Two hooks at each end of a tap box grip the edges of an overhead duct. A rising nut between them works both. This is the hook whose inner end must pass behind its partner's.

Seen from outside, from the hook's pivot:

- It turns on an 8 mm rivet.
- The nut's 8 mm pin is 76 inboard and 9 below. It rises 19 in a straight line.
- The partner is a flat 3 mm hook in the same plane as this one's pivot, on the same pin. This hook's end must lie nearer the wall there; the nut's shoulder leaves 3.5 mm behind the partner for it.
- The duct's side is 16 inboard and its gripped edge ends 37 below. The hook must clear the side by 3 when open.
- The tightened screw pulls about 500 N on this end.

Indoors. 6,000 a year.

This is a bell crank: a long arm to the nut and a short claw under the duct. It is blanked from 3 mm S355 in a compound die, joggled on the brake and zinc plated.

The joggle moves the inner end 3.3 mm toward the wall, leaving 0.3 mm beside the partner. It lies between 37 and 53 mm from the pivot, clear of both holes.

The nut rises straight while the hook swings 14°, so the pin's hole is a slot 10.3 × 8.3 mm. Open, the toe stops 12 mm inboard of the pivot, 4 short of the duct.

When it grips, the toe bears about 18 mm inboard, so the load there is 500 × 76/18 = 2.1 kN. The shank, 17 mm wide at the claw's root, then sees about 320 MPa in bending and tension together. Mild steel would yield, and S355 has little to spare.

The part in CadQuery (millimetres):

```python
"""Offset hook."""

from math import atan2, degrees, tan
import cadquery as cq

LEVER = 3
PIVOT_HOLE = 8.3
HOOK_X = 76
HOOK_Z = 17
JOGGLE = LEVER + 0.3
NUT_Z = 8


def bent_sheet():
    """Bent sheet from the corners of its two skins; the inside radius is LEVER."""
    start, end = HOOK_X - 39, HOOK_X - 23
    h = LEVER / 2
    k = h * tan(atan2(JOGGLE, end - start) / 2)
    top = [(start + k, h), (end + k, h - JOGGLE)]
    bottom = [(start - k, -h), (end - k, -h - JOGGLE)]

    def bend(point):
        return cq.selectors.NearestToPointSelector((point[0], 0, point[1]))

    return (
        cq.Workplane("XZ", origin=(0, 60, 0))
        .polyline([(-30, h), *top, (HOOK_X + 15, h - JOGGLE),
                   (HOOK_X + 15, -h - JOGGLE), *reversed(bottom), (-30, -h)])
        .close()
        .extrude(120)
        .edges(bend(top[0]) + bend(bottom[1]))
        .fillet(2 * LEVER)
        .edges(bend(bottom[0]) + bend(top[1]))
        .fillet(LEVER)
    )


def hook_outline():
    pin = (HOOK_X, NUT_Z - HOOK_Z)
    base = cq.Workplane("XY", origin=(0, 0, -10))
    outline = (
        base.polyline([(-8.5, 10), (-21, -53), (-1, -57), (12, -46), (11, -40), (-1, -39), (6, -9.5),
                       (pin[0], pin[1] - 8.5), (pin[0], pin[1] + 8.5)])
        .close()
        .extrude(20)
        .edges(cq.selectors.NearestToPointSelector((-8.5, 10, 0)))
        .fillet(7)
        .edges("|Z")
        .filter(lambda e: e.Center().y < -9 and e.Center().x < 20)
        .fillet(2)
    )
    eye = base.moveTo(*pin).circle(10).extrude(20)
    slot = (
        base.moveTo(*pin)
        .slot2D(PIVOT_HOLE + 2, PIVOT_HOLE, degrees(atan2(pin[1], pin[0])))
        .extrude(20)
    )
    pivot = base.circle(PIVOT_HOLE / 2).extrude(20)
    return outline.union(eye).cut(slot).cut(pivot)


result = bent_sheet().intersect(hook_outline())
```
